Design the piston of a compact double-acting gripper, working at up to 8 bar over a 14.3 mm stroke. Heights are in mm from its upper stop face, on the axis.
- Bore: 72 H7. Seal: O-ring 67 × 2.5. Guide: PTFE strip 2.5 × 1.55.
- Upper stop: a fixed ring, 66 inside, meets the piston at 0. Within the ring, the chamber's roof is at +2.5 in the raised position.
- Lower stop: a fixed pad, 50 across, 21.0 below the upper stop face's raised position; round it the floor is 1.5 deeper.
- A fixed bush flange, 26.5 across, hangs down to −1.0 in the raised position.
- Stem: 17.98 diameter, ending at −1.3, with a 12.5 recess 2.65 deep, an O-ring 9 × 1.5 and an M8 thread. A countersunk M8 × 20 screw comes from below.
- Ring magnet: 65 × 55 × 2, on top.
- Make 600 a year.

The height is spoken for at both ends, so seal and guide share an 8 mm rim, with the magnet on top. I turn it from 6061-T6 bar, with rim and both grooves in one chucking so that they run true to each other, and hard anodise it.

The rim is 71.6 mm, and the PTFE strip keeps it off the bore. The seal groove is 67.6 mm across, which leaves 2.2 mm for a 2.5 mm cord: 12% squeeze, suited to a sliding seal. The guide groove is cut to 68.875 mm and grows to 68.9 in the coating.

The underside flat lies at −6.7 and meets the pad. The rim goes 1.3 mm lower, into the deeper floor, with 0.2 mm left.

On top, a 28 mm well clears the bush flange, and its floor at −1.3 seats the stem. A 12.47 mm nose centres the two and leaves room for the O-ring above it. A raised crown locates the magnet's bore. The 18.4 mm countersink sinks the screw head 0.24 mm below the stop face.

CAD program (FreeCAD, mm):

```python
"""Piston. Piston; its origin is on the axis, level with the top of the rim"""

import math

import FreeCAD as App
import Part
from FreeCAD import Vector

EDGE = 0.3  # broken edges
FINE_EDGE = 0.2  # on narrow lands
COAT = 0.025  # hard anodising; half of it grows outward, so a diameter changes by this much. The pieces are drawn bare
BORE = 72  # H7 once anodised and polished to Ra 0.2
FLOOR_PAD_D = 50
PISTON_GROOVE_D = 67.6
PISTON_GROOVE_W = 3
PISTON_GROOVE_H = -2.3
JOINT_RECESS_D = 12.5
BUSH_FLANGE_D = 26.5
PISTON_D, PISTON_H, PISTON_RIM, PISTON_FLAT_D = BORE - 0.4, 6.7, 8, FLOOR_PAD_D + 2
PISTON_HOLE, PISTON_SINK_D = 8.5, 18.4
PISTON_WELL_D, PISTON_WELL_FILLET, STEM_SEAT_H = BUSH_FLANGE_D + 1.5, 1.5, -1.3  # room for the bush
NOSE_D, NOSE_H = JOINT_RECESS_D - 0.03, 1.5  # centres the piston in the stem's end
RING_SEAT_D = BORE - 3.1  # h8 once anodised: ISO 10766 housing for guide strip 2.5 x 1.55
RING_GROOVE_D, RING_GROOVE_W, RING_GROOVE_H = RING_SEAT_D - COAT, 2.5, -5.95
MAGNET_BORE = 55
MAGNET_H = 2
MAGNET_GAP = 0.3

rim_r, crown_r, well_r, nose_top = PISTON_D / 2, (MAGNET_BORE - MAGNET_GAP) / 2, PISTON_WELL_D / 2, STEM_SEAT_H + NOSE_H
hole_r, sink_r = PISTON_HOLE / 2, PISTON_SINK_D / 2

# half section as (radius, height), from the well's floor round to its wall
points = [
    (well_r - PISTON_WELL_FILLET, STEM_SEAT_H),
    # nose
    (NOSE_D / 2, STEM_SEAT_H),
    (NOSE_D / 2, nose_top - EDGE),
    (NOSE_D / 2 - EDGE, nose_top),
    # screw hole with a 90 degree countersink
    (hole_r, nose_top),
    (hole_r, -PISTON_H + sink_r - hole_r),
    (sink_r, -PISTON_H),
    # underside
    (PISTON_FLAT_D / 2, -PISTON_H),
    (RING_GROOVE_D / 2, -PISTON_RIM),
    (rim_r - FINE_EDGE, -PISTON_RIM),
    (rim_r, FINE_EDGE - PISTON_RIM),
    # guide ring groove
    (rim_r, RING_GROOVE_H - RING_GROOVE_W / 2),
    (RING_GROOVE_D / 2, RING_GROOVE_H - RING_GROOVE_W / 2),
    (RING_GROOVE_D / 2, RING_GROOVE_H + RING_GROOVE_W / 2),
    (rim_r, RING_GROOVE_H + RING_GROOVE_W / 2),
    # piston seal groove
    (rim_r, PISTON_GROOVE_H - PISTON_GROOVE_W / 2),
    (PISTON_GROOVE_D / 2, PISTON_GROOVE_H - PISTON_GROOVE_W / 2),
    (PISTON_GROOVE_D / 2, PISTON_GROOVE_H + PISTON_GROOVE_W / 2),
    (rim_r, PISTON_GROOVE_H + PISTON_GROOVE_W / 2),
    # top of the rim and crown
    (rim_r, -FINE_EDGE),
    (rim_r - FINE_EDGE, 0),
    (crown_r, 0),
    (crown_r, MAGNET_H - EDGE),
    (crown_r - EDGE, MAGNET_H),
    (well_r, MAGNET_H),
    (well_r, STEM_SEAT_H + PISTON_WELL_FILLET),
]
outline = Part.makePolygon([Vector(r, 0, z) for r, z in points])

bend = PISTON_WELL_FILLET * (1 - math.sqrt(0.5))
well_fillet = Part.Arc(
    Vector(well_r, 0, STEM_SEAT_H + PISTON_WELL_FILLET),
    Vector(well_r - bend, 0, STEM_SEAT_H + bend),
    Vector(well_r - PISTON_WELL_FILLET, 0, STEM_SEAT_H),
).toShape()

section = Part.Face(Part.Wire(outline.Edges + [well_fillet]))
piston = section.revolve(Vector(0, 0, 0), Vector(0, 0, 1), 360)

result = piston
Part.show(result)
```
